Two shafts, one inside the other, reach a robot's wrist and end in mitre gears. This part carries their front bearings inside the wrist casting. Distances in mm run back from the wrist centre.

- Casting: bore 40 from 97, open to the rear at 164, with M3 threads at 23.5 radius whose angles are free. Grease ways of 3 enter the bore from above and below at 124. Behind 164 lies a tube of 54 bore.
- Central shaft: a 608 bearing (22 x 7) from 100.5 to 107.5, which must locate it both ways. In front of it lie 2.5 of shims, from 98, and then its gear.
- Tube shaft: a 6003 bearing (35 x 10) from 154 to 164, held by a separate ring with a 35 spigot, 4 long. Its gear is 32 across, with its apex at 124.
- A mating gear, 32 across, enters from the right at 124.
- Grease fills the gear space from above and drains below, at up to 0.16 bar. It must not creep rearward round the part.
- 800 a year.

Both gear pairs depend on where these two bearings sit, so one turned piece of C45 holds both on one axis. It is 70 long: a 40 mm barrel that slides into the casting, and a 53 mm flange that stops on the casting's rear face and still clears the 54 mm tube.

The front seat is 22, with a 19 mm shoulder behind the bearing and a snap-ring groove before it, so the central shaft is held both ways. The middle is bored 33 to clear the 32 mm gear. The rear seat is 35 and runs on through the flange, where the retaining ring's spigot enters.

A stepped window, 34 and then 28.5, is milled in the right side for the mating gear. It must face that gear, so the three screw holes stand at 0, 110 and 250° and fit only one way round. Two 5 mm holes let grease in and out. An O-ring groove at 148 shuts the way back along the barrel.

The model, in build123d:

```python
"""Shaft carrier. z runs back from the wrist centre, x points up and -y to the right: the plane UP faces the rear, FRONT faces up and BACK down."""

import math
from collections import namedtuple
from build123d import *

UP = Plane.XY
RIGHT = Plane((0, 0, 0), (1, 0, 0), (0, -1, 0))
FRONT = Plane((0, 0, 0), (0, 1, 0), (1, 0, 0))
BACK = Plane((0, 0, 0), (0, -1, 0), (-1, 0, 0))
PLAY = 0.04
H7 = 0.01
SNUG = 0.012
LEAD_IN = 0.5
PITCH = {3: 0.5, 4: 0.7, 5: 0.8, 6: 1, 8: 1.25, 10: 1.5, 12: 1.75}
CLEAR = {3: 3.4, 4: 4.5, 5: 5.5, 6: 6.6, 8: 9, 10: 11, 12: 13.5}
CENTRE = [(0, 0)]
Round = namedtuple("Round", "start outside inside edge", defaults=((), LEAD_IN))
Cut = namedtuple("Cut", "name kind d top bottom at core pitch", defaults=(CENTRE, 0, None))


def polar(radius, angle, centre=(0, 0)):
    return centre[0] + radius * math.cos(math.radians(angle)), centre[1] + radius * math.sin(math.radians(angle))


def outward(a, b):
    """The angle of the normal to the straight that a hull has between two of its circles."""
    return math.degrees(math.atan2(b[1] - a[1], b[0] - a[0]) - math.acos((a[2] - b[2]) / math.dist(a[:2], b[:2])))


SnapRing = namedtuple("SnapRing", "groove edge thickness")  # diameters: of the groove's floor, and of the free edge
SB_22 = SnapRing(22.6, 19.1, 1)
O_DEPTH = 1.15
O_WIDTH = 2
FORK_FACE = -160
TWIST_APEX, BEND_APEX = -75, -124  # where the long shafts' mitre pairs meet
MITRE_BACK, HOLLOW_BACK, PACK, THICK_PACK = 23, 29, 1, 2.5


def o_groove(bore, z):
    return bore - 2 * O_DEPTH, z - O_WIDTH / 2, z + O_WIDTH / 2


GEAR_WAY, CARRIER_D, CARRIER_FLANGE = 33, 40, 53
SPIGOT_END = 4 - FORK_FACE
CARRIER_END = SPIGOT_END + 4
CENTRAL_BEARING, TUBE_BEARING = MITRE_BACK + THICK_PACK - TWIST_APEX, HOLLOW_BACK + PACK - BEND_APEX
CENTRAL_SHOULDER = CENTRAL_BEARING + 7
SHAFT_CARRIER = Round(MITRE_BACK - TWIST_APEX, [(CARRIER_D - PLAY, SPIGOT_END), (CARRIER_FLANGE, CARRIER_END)],
                      [(22 - SNUG, CENTRAL_SHOULDER), (19, CENTRAL_SHOULDER + 2), (GEAR_WAY, TUBE_BEARING), (35 + H7, CARRIER_END)])
CARRIER_GROOVE, CARRIER_RING_GROOVE = o_groove(CARRIER_D, 148), (SB_22.groove, CENTRAL_BEARING - SB_22.thickness, CENTRAL_BEARING + 0.1)
RETAINER_SCREWS = [polar(23.5, angle) for angle in (0, 110, 250)]  # uneven, so that the carrier's window can only face the bend mitre
CARRIER_CUTS = [(UP, [Cut("screw holes", "drill", CLEAR[3], CARRIER_END, SPIGOT_END, RETAINER_SCREWS)]),
                (RIGHT, [Cut("mitre window", "bore", d, top, bottom, [(0, -BEND_APEX)], 4) for d, top, bottom in ((34, CARRIER_D / 2, 12), (28.5, 12, 8))])]
CARRIER_PORTS = [(plane, [Cut("grease way", "drill", 5, CARRIER_D / 2, GEAR_WAY / 2 - 1, [(0, -BEND_APEX)])]) for plane in (FRONT, BACK)]


def hull(plane, circles):
    """A sketch: the taut outline round circles (x, y, radius), listed anticlockwise. A negative radius presses in from outside."""
    with BuildSketch(plane) as sketch:
        if len(circles) == 1:
            with Locations(circles[0][:2]):
                Circle(circles[0][2])
        else:
            pairs = list(zip(circles, circles[1:] + circles[:1]))
            normals = [outward(a, b) for a, b in pairs]
            with BuildLine():
                for k, (a, b) in enumerate(pairs):
                    come, turn = normals[k - 1], (normals[k] - normals[k - 1]) % math.copysign(360, a[2])
                    ThreePointArc(*(polar(a[2], come + turn * part, a) for part in (0, 0.5, 1)))
                    Line(polar(a[2], normals[k], a), polar(b[2], normals[k], b))
            make_face()
    return sketch.sketch


def pad(plane, circles, z0, z1, draft=0, edge=0, mode=Mode.ADD):
    """Extrudes a hull from z0 to z1, narrowing by the draft, with its far edge rounded."""
    with BuildPart() as part:
        extrude(hull(plane.offset(z0), circles), z1 - z0)
        if draft:
            sides = [face for face in part.faces() if abs(face.normal_at().dot(plane.z_dir)) < 0.5]
            add(part.solid().draft(sides, plane.offset(z0), math.copysign(draft, z1 - z0)), mode=Mode.REPLACE)
        if edge:
            fillet([e for e in part.edges() if abs(plane.to_local_coords(e @ 0.5).Z - z1) < 0.01], edge)
    add(part.part, mode=mode)


def discs(plane, d, z0, z1, at=CENTRE, mode=Mode.ADD):
    with Locations(*[plane.location * Pos(x, y, (z0 + z1) / 2) for x, y in at]):
        Cylinder(d / 2, abs(z1 - z0), mode=mode)


def block(plane, low, high, mode=Mode.ADD):
    with Locations(plane.location * Pos(*low)):
        Box(*(b - a for a, b in zip(low, high)), align=Align.MIN, mode=mode)


def spun(plane, points, mode=Mode.ADD):
    """Revolves (radius, z) or (radius, z, corner radius) points about the plane's normal."""
    with BuildSketch(Plane(plane.origin, plane.x_dir, -plane.y_dir)) as section:
        Polygon(*[p[:2] for p in points], align=None)
        for r, z, radius in (p for p in points if len(p) == 3):
            fillet(section.vertices().sort_by_distance((r, z, 0))[0], radius)
    revolve(section.sketch, Axis(plane.origin, plane.z_dir), mode=mode)


def contour(shape, inside=False):
    """The (radius, z) points of a Round's outside or inside, with every free corner chamfered."""
    steps, way = (shape.inside or [(0, shape.outside[-1][1])], -1) if inside else (shape.outside, 1)
    points, z0 = [], shape.start
    for k, (d, z1) in enumerate(steps):
        drops = [way * (d - steps[n][0]) / 2 if 0 <= n < len(steps) else shape.edge for n in (k - 1, k + 1)]
        a, b = (shape.edge if d and drop >= shape.edge else 0 for drop in drops)
        points += [(d / 2 - way * a, z0), (d / 2, z0 + a), (d / 2, z1 - b), (d / 2 - way * b, z1)]
        z0 = z1
    return list(dict.fromkeys(points))


def turned(shape):
    spun(UP, contour(shape) + contour(shape, inside=True)[::-1])


def machine(setups):
    """Takes the machined features off, side by side."""
    for plane, cuts in setups:
        for cut in cuts:
            r = cut.d / 2
            if cut.kind == "face":
                block(plane, (*cut.at[0], cut.bottom), (*cut.at[1], cut.top + 1), Mode.SUBTRACT)
                continue
            if cut.kind in ("land", "side"):
                pad(plane, cut.at, cut.bottom, cut.top, mode=Mode.SUBTRACT)
                continue
            points = [(0, cut.top), (r, cut.top), (r, cut.bottom), (0, cut.bottom)]
            if cut.kind in ("seat", "mouth"):
                points[1:2] = [(r + LEAD_IN, cut.top), (r, cut.top - LEAD_IN)]
            if cut.kind == "tap":
                pitch = cut.pitch or PITCH[cut.d]
                core, floor = r - pitch / 2, cut.bottom - 2 * pitch
                points[3:] = [(core, cut.bottom), (core, floor), (0, floor - 0.36 * core)]
            if cut.kind == "spigot":
                points = [(r, cut.top), (cut.core / 2, cut.top), (cut.core / 2, cut.bottom), (r, cut.bottom)]
            with BuildPart(mode=Mode.PRIVATE) as tool:
                spun(UP, points)
            add([tool.part.moved(plane.location * Pos(x, y)) for x, y in cut.at], mode=Mode.SUBTRACT)


def holes(d, z0, z1, at=CENTRE):
    discs(UP, d, z0, z1, at, Mode.SUBTRACT)


def groove(d, z0, z1):
    """Round a shaft; d is the diameter of its floor."""
    spun(UP, [(d / 2, z0), (d, z0), (d, z1), (d / 2, z1)], Mode.SUBTRACT)


with BuildPart() as part:
    turned(SHAFT_CARRIER)
    groove(*CARRIER_GROOVE)
    holes(*CARRIER_RING_GROOVE)
    machine(CARRIER_CUTS + CARRIER_PORTS)

result = part.part
```
